A robot's docking station needs a floor under its upper half that carries 60 N of water tanks over the bay and keeps spilt water in front off the electrics behind. From the ground, mid-width and 31 mm behind the shell's front (x right, y back), it closes a 370 x 272 shell (2.5 walls, corner radius 20, foot at z 124) and rests on the base at z 119.5, whose screw pillars end at z 62, at ±164/128, 80/222, -168/225. It carries the tank frame (z 146, at -150/10, -80/10, 50/10, 150/10, 150/115, -150/135), dust box (z 124, at 42/160, 158/160, 98/216) and a board (z 130, 90 x 46 pattern round -110/200); through it pass a motor's air at 134/195, a 24 mm dust pipe at 50/205, hoses and leads behind y 180, and drivers for shell screws at -45/0, -45/140, 12/0, 12/130, -169/210, 0/215. Its underside locates the top of the bay's back wall (184 wide, 2.5 thick, front face at y 174) and the motor's rubber ring (68.8 across, at 134/195), and takes the rear cover's two upper screws (x -108 and 98, z 112; the cover's inner face is at y 235.2); 30,000 yearly.

So many fixings at different heights in one plate, 30,000 times a year, call for a moulding. Mains parts are close by, so it is flame-retardant ABS.

The floor is 2.5 mm thick, with an upturned edge inside the shell. Three ribs, 6 mm high, stiffen the span over the bay. Posts rise to the tank frame and reach down to the base's pillars. They are cored from the far side, which keeps their walls thin enough to mould without sinks.

A dam 7.5 mm high crosses the plate at y 165 on the left and y 141 on the right, ahead of the board and the dust box. Four 6 mm drains in front of it empty near the sides of the bay. Holes for hoses, leads and screwdrivers have collars 5 mm high, so the front part holds about 0.3 L before water can pass them.

The part in CadQuery (millimetres):

```python
"""Bay roof. The black plate between base and shell; only its edge shows. Spills stay ahead of its dam, and drain into the bay beside the robot."""

from math import radians, tan
import cadquery as cq


def both(*spots):
    """Each spot and its mirror image across x = 0."""
    return [(side * x, *rest) for x, *rest in spots for side in (1, -1)]


DRAFT = 1
DEEP_DRAFT = 0.5
WALL = 2.2
STATION_WALL = 2.5
BOSS = 6.4
PILOT = 2.3
DUST_X, DUCT_D = 50, 24
STATION_HALF, STATION_Y, CORNER = 185, (-31, 241), 20
SHELL_FOOT = 124
BASE_REAR = 238
BAY_HALF = 167
ROOF_UNDER = 119.5
ROOF = ROOF_UNDER + STATION_WALL
WELL_UNDER = 146
SHELL_SCREWS = [(-45, 0), (-45, 140), (12, 0), (12, 130), (-169, 210), (0, 215)]
WELL_SCREWS = [(-150, 10), (-80, 10), (-150, 135), (50, 10), (150, 10), (150, 115)]
ROOF_SCREWS, TOWER_TOP = [*both((164, 128)), (80, 222), (-168, 225)], 62
BAG_SCREWS, BAG_FOOT = [(42, 160), (158, 160), (98, 216)], ROOF + 2
DOCK_Y = 174
DOCK_HALF = 92
RISER_Y = 205
EMPTY_MOTOR = (134, 195)
EMPTY_MOTOR_R = 32
STATION_BOARD, STATION_BOARD_Z = (-110, 200), 130
STATION_BOARD_SCREWS = both((45, -23), (45, 23))
HOSE_HOLES, LEAD_HOLE, SUPPLY_HOLE, RUN_HOLE = [(8, 188), (-48, 188)], (-44, 205), (-169, 196), (-169, 182)
DAM, ROOF_DRAINS = (19, 165, 141), both((172, 30), (172, 88))  # x of its step
COVER_SCREWS, REAR_FACE = [(x, z) for z in (10, 112) for x in (-108, 98)], BASE_REAR - 0.6


def blocks(spots, w, d, z0, z1, angle=DRAFT):
    """Rectangular pads or pockets, w x d at level z0."""
    return cq.Workplane("XY", origin=(0, 0, z0)).pushPoints(spots).rect(w, d).extrude(z1 - z0, taper=angle)


def block(box, z0, z1, r=0, angle=DRAFT):
    """One pad or pocket over box = (x0, x1, y0, y1), with corners of radius r."""
    x0, x1, y0, y1 = box
    if not r:
        return blocks([((x0 + x1) / 2, (y0 + y1) / 2)], x1 - x0, y1 - y0, z0, z1, angle)
    return (
        cq.Workplane("XY", origin=((x0 + x1) / 2, (y0 + y1) / 2, z0))
        .rect(x1 - x0 - 2 * r, y1 - y0 - 2 * r)
        .offset2D(r)
        .extrude(z1 - z0, taper=angle)
    )


def grown(box, by):
    return box[0] - by, box[1] + by, box[2] - by, box[3] + by


def lean(height, angle=DEEP_DRAFT):
    """How far a drafted wall leans over that height."""
    return height * tan(radians(angle))


def posts(spots, d, z0, z1, angle=DRAFT):
    """Round pads or holes, d across at level z0."""
    height, foot, way = abs(z1 - z0), cq.Vector(0, 0, 0), cq.Vector(0, 0, 1 if z1 > z0 else -1)
    if angle:
        post = cq.Solid.makeCone(d / 2, d / 2 - lean(height, angle), height, foot, way)
    else:
        post = cq.Solid.makeCylinder(d / 2, height, foot, way)
    return cq.Workplane("XY", origin=(0, 0, z0)).pushPoints(spots).eachpoint(lambda at: post.moved(at), True)


def bosses(body, spots, z0, z1, floor=0):
    """Screw bosses from z0 to z1, cored down to floor above their foot, with a lead-in."""
    up = 1 if z1 > z0 else -1
    return (
        body.union(posts(spots, BOSS + 2 * lean(abs(z1 - z0)), z0, z1, DEEP_DRAFT))
        .cut(posts(spots, PILOT, z1, z0 + up * floor, 0))
        .cut(posts(spots, PILOT + 0.6, z1, z1 - up * 0.3, 45))
    )


def cover_lugs(body, screws, root):
    """Lugs under the roof for the rear cover's screws, cored from the wall's other side."""
    z, back = screws[0][1], REAR_FACE - WALL
    spots = [(x, back - 4.5) for x, _ in screws]
    return (
        body.union(blocks(spots, BOSS, 9 + 2 * lean(abs(z - root)), root, z - BOSS / 2, DEEP_DRAFT))
        .cut(blocks(spots, 3, 5.6, root + STATION_WALL, z + BOSS / 2))
        .cut(cq.Workplane("XZ", origin=(0, back + 1, 0)).pushPoints(screws).circle(PILOT / 2).extrude(11))
    )


def dam(ends, z0, z1):
    """A rib that keeps spilt water to the front, away from the board and the mains."""
    (x0, x1), (step, left, right), h = ends, DAM, 0.8
    return (
        block((x0, step + h, left - h, left + h), z0, z1)
        .union(block((step - h, step + h, right - h, left + h), z0, z1))
        .union(block((step - h, x1, right - h, right + h), z0, z1))
    )


t = STATION_WALL
rim = grown((-STATION_HALF, STATION_HALF, *STATION_Y), -t - 0.3)
part = (
    block(rim, SHELL_FOOT, ROOF_UNDER, CORNER - t - 0.3, 20)
    .union(block(rim, SHELL_FOOT, SHELL_FOOT + 6, CORNER - t - 0.3))
    .cut(block(grown(rim, -2), SHELL_FOOT + 6, ROOF, CORNER - t - 2.3, 8))
)

# Posts, wells, ribs, grooves and ports
part = (
    part.union(blocks([(0, y) for y in (-8, 45, 70)], 2 * BAY_HALF, 1.8, ROOF, ROOF + 6))
    .union(dam((rim[0] + 1, rim[1] - 1), ROOF, SHELL_FOOT + 5.5))
    .cut(posts(ROOF_DRAINS, 6, ROOF_UNDER, ROOF, 0))
)
part = part.union(posts(WELL_SCREWS, 11, ROOF, WELL_UNDER - 8))
part = part.cut(posts(WELL_SCREWS, 6.8, ROOF_UNDER, WELL_UNDER - 10.5))
part = bosses(part, WELL_SCREWS, WELL_UNDER - 8, WELL_UNDER, floor=-0.4)
part = part.union(posts(ROOF_SCREWS, 12, ROOF_UNDER, TOWER_TOP + 8))
part = part.cut(posts(ROOF_SCREWS, 8, ROOF, TOWER_TOP + 10.5))
part = bosses(part, ROOF_SCREWS, TOWER_TOP + 8, TOWER_TOP, floor=-0.4)
part = part.union(posts(BAG_SCREWS, BOSS, ROOF_UNDER, ROOF_UNDER - 4))
part = bosses(part, BAG_SCREWS, ROOF, BAG_FOOT, floor=-5)
board_spots = [(STATION_BOARD[0] + x, STATION_BOARD[1] + y) for x, y in STATION_BOARD_SCREWS]
part = bosses(part, board_spots, ROOF, STATION_BOARD_Z, floor=-0.6)
part = part.union(blocks([(0, DOCK_Y - 1)], 2 * DOCK_HALF - 6, 1.6, ROOF_UNDER, ROOF_UNDER - 3, 0))
part = part.union(blocks([(x, DOCK_Y + t + 1) for x in (-70, -20, 78)], 20, 1.6, ROOF_UNDER, ROOF_UNDER - 3, 0))
part = cover_lugs(part, COVER_SCREWS[2:], ROOF_UNDER)
part = (
    part.union(posts([EMPTY_MOTOR], 2 * EMPTY_MOTOR_R + 9, ROOF_UNDER, ROOF_UNDER - 6))
    .cut(posts([EMPTY_MOTOR], 2 * EMPTY_MOTOR_R + 5.2, ROOF_UNDER - 6, ROOF_UNDER))
    .cut(posts([EMPTY_MOTOR], 38, ROOF_UNDER, ROOF, 0))
    .cut(posts([(DUST_X, RISER_Y)], DUCT_D + 0.2, ROOF_UNDER, ROOF, 0))
)
for spots, d in (([*HOSE_HOLES, LEAD_HOLE], 14), ([SUPPLY_HOLE, RUN_HOLE, *SHELL_SCREWS], 9)):  # collared holes for hoses, leads, and the driver of the shell's screws
    part = part.union(posts(spots, d + 3, ROOF, ROOF + 5))
    part = part.cut(posts(spots, d, ROOF_UNDER, ROOF + 5, DEEP_DRAFT))

result = part
```
